- The part props a sloping brace above the main beam of a crane jib.
- Datum: the beam's top face, at the part's centre line.
- Below: the beam, 80 mm wide, with the middle 56 mm of its top flat.
- Above: the brace, a 40 mm square tube with edges rounded to 6 mm, on the same middle plane. Its underside is 84.4 mm above the datum and falls 3.9° toward the jib's tip.
- Load: at most 3.7 kN along the part, when the trolley stands below it; push or pull.
- Indoors, with cutting dust.
- 200 needed a year.

With 3.7 kN at most, strength hardly matters; a clean fit between beam and brace does. I use 40 x 40 x 3 square tube in S235. It matches the brace's width, so their sides are flush, and it stands inside the beam's 56 mm flat with 8 mm on each side for the weld.

The stress is 3700 / 421 mm² = 9 N/mm².

The foot is sawn square and the head at 3.9°. The strut is 84.4 mm long on its axis, 85.8 mm on the side toward the post and 83.1 mm on the side toward the tip. Both ends then follow their faces, and the weld fills the gap under the brace's rounded edges. Two saw cuts make the whole part.

CAD program (FreeCAD, mm):

```python
"""Inner lower strut."""

from math import radians, sin, tan

import FreeCAD as App
import Part
from FreeCAD import Vector

CHORD_W, CHORD_WALL = 40, 3
BRACE = (1790, 3.9)  # where it meets the box beam, and its slope to it
STRUT_X = 550


def block(w, h, r, z0, z1):
    box = Part.makeBox(w, h, z1 - z0, Vector(-w / 2, -h / 2, z0))
    corners = [e for e in box.Edges if e.BoundBox.ZLength > (z1 - z0) / 2]
    return box.makeFillet(r, corners)


def tube(w, h, wall, z0, z1):
    """A cold-formed hollow section along z, with corners of twice its wall."""
    r = 2 * wall
    outer = block(w, h, r, z0, z1)
    inner = block(w - 2 * wall, h - 2 * wall, r - wall, z0, z1)
    return outer.cut(inner)


def chord_face(chord, x):
    """Height of a chord's lower face above the box beam at x."""
    end, slope = chord[0], radians(chord[1])
    return (end - CHORD_W / 2 * sin(slope) - x) * tan(slope)


length = chord_face(BRACE, STRUT_X)
member = tube(CHORD_W, CHORD_W, CHORD_WALL, 0, length + CHORD_W)

# The top is mitred to the brace, which falls with x
waste = Part.makeBox(4 * CHORD_W, 2 * CHORD_W, 2 * CHORD_W, Vector(-2 * CHORD_W, -CHORD_W, 0))
waste.rotate(Vector(0, 0, 0), Vector(0, 1, 0), BRACE[1])
waste.translate(Vector(0, 0, length))

result = member.cut(waste)
Part.show(result)
```
